We need a fixed stop for a robot arm that runs past its limits. Measure from the shoulder axis and from the rear face of the 20 mm aluminium plate that carries the block. The arm has two fingers, 180° apart and 16 mm thick, which sweep 7 to 27 mm behind that face. Between first contacts the arm turns 116°. Two blocks stand opposite each other, and each must meet one finger at one limit and the other finger at the other limit. The fingers strike buffers that are bonded to the block: 20 mm deep, 25 mm along the finger and 25 mm thick, centred 69 mm from the axis. A blow is 9.5 kN, square to the buffer. Screw heads in the plate, out to a radius of 60 mm, must stay reachable. The plate may be recessed up to 6 mm. Blocks are changed after a hard hit. Dry hall; 400 a year.

Between the two finger positions at one block lie 180 - 116 = 64°. So the block is a wedge whose two flanks stand 32° either side of its centre line, each 25 mm long to seat a whole buffer.

The blow lands 17 mm off the plate and wants to tip the block. I give it a foot bent on a 75 mm radius, 26 mm wide, with an M6 screw at each end, 88 mm apart. Its inner edge runs at 62 mm and clears the screw heads. The foot is 11 mm thick: 5 mm sink into a pocket, which takes the shear and places a new block without measuring, and 6 mm stand out under the passing arm. The screw heads are sunk 6.5 mm for the same reason. The edge that enters the pocket has a 0.5 mm chamfer.

It is milled from 7075, tumbled and anodised.

The model, in FreeCAD:

```python
"""Stop block. A wedge with a buffer's seat on each flank: one of the arm's fingers strikes one at one limit, and the other finger the other at the other limit.

The shoulder axis is x = y = 0. z runs toward the plate, whose rear face lies at z = 39.
"""

import FreeCAD as App
import Part
from FreeCAD import Vector

arm_range = (-30, 85)  # downward from level
SIDES = (-1, 1)
clearance = {3: 3.2, 4: 4.5, 5: 5.5, 6: 6.6, 8: 9}
counterbore = {4: 8, 6: 11, 8: 15}
lead_in = 0.5
arm_width = 64
hub_recess = 3
finger_t = 16
buffer_size, pad_t, crush_t = (20, 25), 6, 19  # along z and along the finger; thicknesses
buffer_along = 69
buffer_overrun = 0.5
stop_foot_r, stop_foot_half, stop_foot_width, stop_foot_t = 75, 36, 26, 11  # an arc about the shoulder with a screw at each end
stop_foot_sink = 5
stop_screw_sink = 6.5
reducer_seat = 30
plate_t = 20
output_w = arm_width / 2 - hub_recess
plate_front_w = output_w + reducer_seat
plate_rear_w = plate_front_w - plate_t
Z = Vector(0, 0, 1)


def polar(radius, angle):
    return App.Rotation(Z, angle).multVec(Vector(radius, 0, 0))


def buffer_seat(way):
    """The middle of a buffer's back on its stop block, whose x runs out from the shoulder, and the way to the finger."""
    turn = App.Rotation(Z, -way * stop_spread)
    middle = Vector(buffer_along, way * (finger_t / 2 + pad_t + crush_t), 0)
    return turn.multVec(middle), turn.multVec(Vector(0, -way, 0))


def seat_ends(middle, out):
    return [middle + App.Rotation(Z, turn).multVec(out) * (buffer_size[1] / 2) for turn in (-90, 90)]


stop_spread = 90 - (arm_range[1] - arm_range[0]) / 2 - buffer_overrun  # from a stop block's middle to a finger that touches it
stop_holes = [polar(stop_foot_r, s * stop_foot_half) for s in SIDES]
finger_rear_w = arm_width / 2 - buffer_size[0]
stop_base_w = plate_rear_w + stop_foot_sink
stop_foot_w = stop_base_w - stop_foot_t


def bore(x, y, diameter, depth):
    return Part.makeCylinder(diameter / 2, depth, Vector(x, y, stop_foot_w))


def stop_foot():
    half = stop_foot_width / 2
    inner, outer = stop_foot_r - half, stop_foot_r + half
    low, high = -stop_foot_half, stop_foot_half
    low_tip = polar(stop_foot_r, low) + polar(half, low - 90)
    high_tip = polar(stop_foot_r, high) + polar(half, high + 90)
    arcs = [
        Part.Arc(polar(outer, low), polar(outer, 0), polar(outer, high)),
        Part.Arc(polar(outer, high), high_tip, polar(inner, high)),
        Part.Arc(polar(inner, high), polar(inner, 0), polar(inner, low)),
        Part.Arc(polar(inner, low), low_tip, polar(outer, low)),
    ]
    return Part.Face(Part.Wire([arc.toShape() for arc in arcs]))


def stop_wedge():
    corners = [end for way in SIDES for end in seat_ends(*buffer_seat(way))]
    return Part.Face(Part.makePolygon(corners + corners[:1]))


foot = stop_foot().translated(Vector(0, 0, stop_foot_w)).extrude(Vector(0, 0, stop_foot_t))
foot = foot.makeChamfer(lead_in, [e for e in foot.Edges if abs(e.CenterOfMass.z - stop_base_w) < 0.001])
wedge = stop_wedge().translated(Vector(0, 0, finger_rear_w)).extrude(Vector(0, 0, stop_foot_w - finger_rear_w))
block = foot.fuse(wedge).removeSplitter()
for hole in stop_holes:
    block = block.cut(bore(hole.x, hole.y, clearance[6], stop_foot_t))
    block = block.cut(bore(hole.x, hole.y, counterbore[6], stop_screw_sink))

result = block
Part.show(result)
```
